A crop sprayer makes its droplets with a disc that spins at up to 15,000 rpm. A ring on top of the disc must catch the liquid and lead it in between the disc's ribs.

Heights are from the top of the ribs, upward:

- The disc has 12 radial ribs, 2.5 mm high, from radius 24 to 54 mm. At radius 52.7 to 53.9 mm their tips rise another 1.5 mm and can centre the ring, which is fixed permanently to the ribs.
- Liquid, up to 5 L/min, falls from a fixed tube 4.7 mm across. The tube's axis is at radius 32 mm and its end at z = 23. The ring mustn't touch it.
- The liquid is pesticide or fertiliser.
- The ring must run true, without balancing.

1,000 are needed a year.

The ring is a plain body of revolution, so it is balanced by its shape. PP-GF30 resists the chemicals and can be welded ultrasonically to a disc of the same plastic. Injection moulding suits it, because every wall can leave the mould along the axis.

The upper rim has an inner radius of 36 mm, 1.65 mm outside the feed tube's outer edge, and ends at z = 21, 2 mm below the tube. The liquid therefore drops inside the rim. Spin presses it against the wall, which widens downward at about 45° and drives it to the ribs.

A flat from radius 46.6 to 52.6 mm lies on the ribs for the weld and closes the channels from above. Its edge fits inside the raised rib tips with 0.1 mm. That gap lets the ring, which weighs 20 g, sit 0.1 mm off the axis and pull with 5 N at 15,000 rpm, so the welding fixture must centre it on the disc to 0.05 mm, which halves the pull.

Ultrasound doesn't join flat on flat reliably in PP-GF30, and a ring that comes loose at full speed can hurt someone. The flat therefore has two pointed ridges, 0.5 mm high and 0.6 mm wide at the root, all the way round at radius 48.5 and 50.5 mm. They melt where they cross the ribs, and elsewhere leave 2 mm of the channels' height open.

The wall is about 2.2 mm. At 15,000 rpm the edge moves at 83 m/s, so the hoop stress is roughly 1,130 kg/m³ × 83² = 8 MPa.

The model, in build123d:

```python
"""Disc cover. Its rim is the well into which the liquid drops. The top of the disc's ribs is at z = -95."""

from build123d import *

DISC_R = 54
DISC_COVER = [(36, -74), (38.2, -74), (38.6, -81), (48, -91), (DISC_R - 1.5, -93), (DISC_R - 1.4, -95),
              (50.8, -95), (50.5, -95.5), (50.2, -95), (48.8, -95), (48.5, -95.5), (48.2, -95),  # two ridges, which melt into the ribs in welding
              (46.6, -95), (46.4, -92.4), (36.4, -82)]


def spun(outline, axis=Axis.Z):
    """The half section of a round piece, ready to revolve about Z or X."""
    return Face(Wire.make_polygon([(r, 0, h) if axis == Axis.Z else (h, r, 0) for r, h in outline]))


with BuildPart() as cover:
    revolve(spun(DISC_COVER), Axis.Z)

result = cover.part
```
